Front half of the wall round a lapping machine's base, 1,100×990 and 883 high, corners cut 100 at 45°. From the base's centre at its lower edge, x is right, y back, z up (mm).

- Meet the rear half at y 0, and inner mild steel plates with tops at z 25, 495 and 883.
- Front: hatch opening of 540×620 or more about z 421, under a 596×680 cover with M6 screws at x 0, ±287 and z 92, 421, 750, none central; M12×1 sensor at x 285, z 675.
- Right: cabinet on M8 at y −345 (z 98, 650) and −330 (z 155, 625); cable holes 70 at z 95, y 0 and −250; pendant arm 42.4 at y −310, z 783, M8 40 above and below.
- Left: hose hole 80 at y 0, z 655.
- Column brackets load each side with 1,650 N, 95 outside.
- 60 a year.

The brief asks for half a closed wall that holds three plates and takes many screws. I laser-cut it from S235 plate and bend it, so that only two upright seams join it to the rear half. Four bends of 45°, with an inside radius of 12, make the two cut corners.

The plate is 9.53 thick. An M6 thread in the wall is then 1.6 diameters long and an M8 thread 1.2, with no nuts inside. The shell weighs about 105 kg (1.4 m² × 9.53 mm × 7.85).

The hatch opening is 544 × 628, which leaves the cover a lap of 26 all round. The seam edges are bevelled from inside by 31° down to a land of 2, so the weld is filled from inside and little shows on the painted face. The holes at y 0 lie on the seams, and half of each is cut here.

Four more M6 holes sit high on the front, and two M4 holes for cable ties on the right.

The part in CadQuery (millimetres):

```python
"""Front shell."""

import cadquery as cq

PLATE_10 = 9.53
BASE_W, BASE_D, BASE_CORNER = 1100, 990, 100
BASE_Z, BASE_TOP = 105, 988
WALL, WALL_BEND = PLATE_10, 12
WELD_LAND, WELD_BEVEL = 2, 4.5  # the shells' butt seams are bevelled from inside
BASE_WAY_D = 70
ARM_WAY_D = 44
OPENING_R = 15
HATCH_W, HATCH_H, HATCH_Z, HATCH_LAP = 596, 680, 526, 26
HATCH_SCREWS = [(x, z) for x in (-287, 0, 287) for z in (-329, 0, 329) if x or z]
HATCH_SENSOR_X = (HATCH_W - HATCH_LAP) / 2
HATCH_SENSOR_Z = 780
BLANKING_SCREWS = [(x, z) for x in (-349, 103) for z in (910, 960)]
COLUMN_WAY_D = 80
SENSOR_D = 12
WALL_TIES_Z = (480, 300)
TIE_SCREW = 13
ARM_Y = -310
ARM_Z = 888
ARM_BOLTS = 80
CABINET_Z = 158
CABINET_BOLTS = [(y, z) for y in (-345, 345) for z in (45, 597)]
CABINET_WAY_Z = 200
SIGNAL_WAY_Y = -250
BRACKET_WAY_Z = 760
GEAR_Z = 495
GEAR_POSTS = (660, 470)
CABINET_HOLES = CABINET_BOLTS + [(y, GEAR_Z - CABINET_Z + z) for y in (-GEAR_POSTS[0] / 2, GEAR_POSTS[0] / 2) for z in (-GEAR_POSTS[1] / 2, GEAR_POSTS[1] / 2)]

WELD_VEES = [[(s * (BASE_W / 2 - WELD_LAND), 0), (s * (BASE_W / 2 - WALL), WELD_BEVEL), (s * (BASE_W / 2 - WALL), -WELD_BEVEL)] for s in (-1, 1)]

# Half the base's wall, open behind
part = (
    cq.Workplane("XY", origin=(0, -BASE_D / 2, 0))
    .box(BASE_W, BASE_D / 2, BASE_TOP - BASE_Z, centered=(True, False, False))
    .edges("|Z and <Y")
    .chamfer(BASE_CORNER)
    .edges("|Z and (not >Y)")
    .fillet(WALL_BEND + WALL)
    .faces("|Z or >Y")
    .shell(-WALL)
)

# Hatch opening, its screws and sensor, and the blanking screws
front_cuts = (
    cq.Workplane("XZ")
    .pushPoints([(0, HATCH_Z - BASE_Z)])
    .rect(HATCH_W - 2 * HATCH_LAP, HATCH_H - 2 * HATCH_LAP)
    .extrude(BASE_D / 2)
    .edges("|Y")
    .fillet(OPENING_R)
)
front_holes = (
    cq.Workplane("XZ")
    .pushPoints([(x, HATCH_Z - BASE_Z + z) for x, z in HATCH_SCREWS] + [(x, z - BASE_Z) for x, z in BLANKING_SCREWS])
    .circle(6 / 2)
    .extrude(BASE_D / 2)
    .pushPoints([(HATCH_SENSOR_X, HATCH_SENSOR_Z - BASE_Z)])
    .circle(SENSOR_D / 2)
    .extrude(BASE_D / 2)
)

# Cabinet, arm and wall tie holes on the right
right_holes = (
    cq.Workplane("YZ")
    .pushPoints(
        [(y, CABINET_Z - BASE_Z + z) for y, z in CABINET_HOLES if y < 0]
        + [(ARM_Y, ARM_Z - BASE_Z + s * ARM_BOLTS / 2) for s in (-1, 1)]
    )
    .circle(8 / 2)
    .extrude(BASE_W / 2)
    .pushPoints([(y, CABINET_WAY_Z - BASE_Z) for y in (0, SIGNAL_WAY_Y)])
    .circle(BASE_WAY_D / 2)
    .extrude(BASE_W / 2)
    .pushPoints([(ARM_Y, ARM_Z - BASE_Z)])
    .circle(ARM_WAY_D / 2)
    .extrude(BASE_W / 2)
    .pushPoints([(SIGNAL_WAY_Y - TIE_SCREW, z - BASE_Z) for z in WALL_TIES_Z])
    .circle(4 / 2)
    .extrude(BASE_W / 2)
)

# Column way on the left
left_hole = (
    cq.Workplane("YZ")
    .pushPoints([(0, BRACKET_WAY_Z - BASE_Z)])
    .circle(COLUMN_WAY_D / 2)
    .extrude(-BASE_W / 2)
)

part = part.cut(front_cuts).cut(front_holes).cut(right_holes).cut(left_hole)

for vee in WELD_VEES:
    part = part.cut(cq.Workplane("XY").polyline(vee).close().extrude(BASE_TOP - BASE_Z))

result = part
```
